A xenon arc lamp stands on this part, which insulates its cathode from the earthed metal frame of a lamp cartridge. Positions are from the lamp's axis and from the frame's lower end, against which the part is screwed.

- Lamp: 12 mm base, resting level with the frame's lower end. An M4 stud 14 mm long points down and takes two 3.2 mm nuts with a 0.8 mm tab between them.
- Frame: M3 threads 20 mm to either side, 34.3 mm forward.
- Lamp house: its front face lies 31 mm forward, and the frame must seat on it undisturbed. The cartridge slides in through an opening 34 mm wide. Inside, cooling ribs come within 19 mm of the axis, and those beside the way in stand as little as 14.1 mm to the side of it.
- The cathode's plug is pulled off forwards with 20 N, about 9 mm below the frame's end.
- The base of the 150 W lamp gets hot; the cathode stays near earth voltage.
- Build rate: 600 a year.

The lamp stands 31 mm behind the face that carries the frame, so this part is a shelf. It must bear heat, insulate a low voltage and survive tightening of nuts and tugs at a plug. Polyimide does all that and is less brittle than ceramic. It is milled from plate.

A tongue 26 mm wide leaves 4 mm at each side of the opening. It ends 10 mm behind the axis with rounded corners, about 15 mm from the axis, so its end clears the ribs. Its sides pass the nearest rib with 1.1 mm to spare. The front bar is 64 mm wide and takes the two screws. Its rear edge stops 0.5 mm short of the lamp house, 31.5 mm forward of the axis. The 3.4 mm holes let the part slip 0.2 mm on its M3 screws, so with a gap of only 0.1 mm it could stand 0.1 mm proud and keep the frame off its seat. The wider gap still leaves 1.1 mm of wall behind the screw holes.

Nuts and tab use 7.2 of the stud's 14 mm. A thickness of 5.5 mm leaves 1.3 mm of thread showing. The hole is 4.1 mm, which places the lamp closely.

The plug's pull bends the tongue at the stud hole by 20 x 6.4 = 128 N mm, about 128 / (21.9 x 5.5² / 6) = 1.2 MPa.

The part in build123d (millimetres):

```python
"""Lower insulator."""

from build123d import *

CUT = Mode.SUBTRACT
CLEAR = {2: 2.4, 3: 3.4, 4: 4.5}
SEAT_Y = -31
PLATE_Y = -37
FOOT_T = 5.5
LAMP_STUD = 4.1
UPPER_SCREWS, LOWER_SCREWS, CAP_SCREWS = ([(-x, y), (x, y)] for x, y in ((20, -46.5), (20, -34.3), (18.5, -27)))


def bore(d, depth, *places):
    with Locations(*places):
        Cylinder(d / 2, depth, align=(Align.CENTER, Align.CENTER, Align.MAX), mode=CUT)


with BuildPart() as insulator:
    with BuildSketch() as outline:  # the bar stays clear of the lamp house when it slips on its screws
        Polygon((-32, PLATE_Y - 3), (32, PLATE_Y - 3), (32, SEAT_Y - 0.5), (13, SEAT_Y - 0.5), (13, 10), (-13, 10), (-13, SEAT_Y - 0.5), (-32, SEAT_Y - 0.5), align=None)
        fillet([v for v in outline.vertices() if abs(v.X) < 14], 3)
    extrude(amount=-FOOT_T)
    bore(LAMP_STUD, FOOT_T, (0, 0, 0))
    bore(CLEAR[3], FOOT_T, *[(x, y, 0) for x, y in LOWER_SCREWS])

result = insulator.part
```
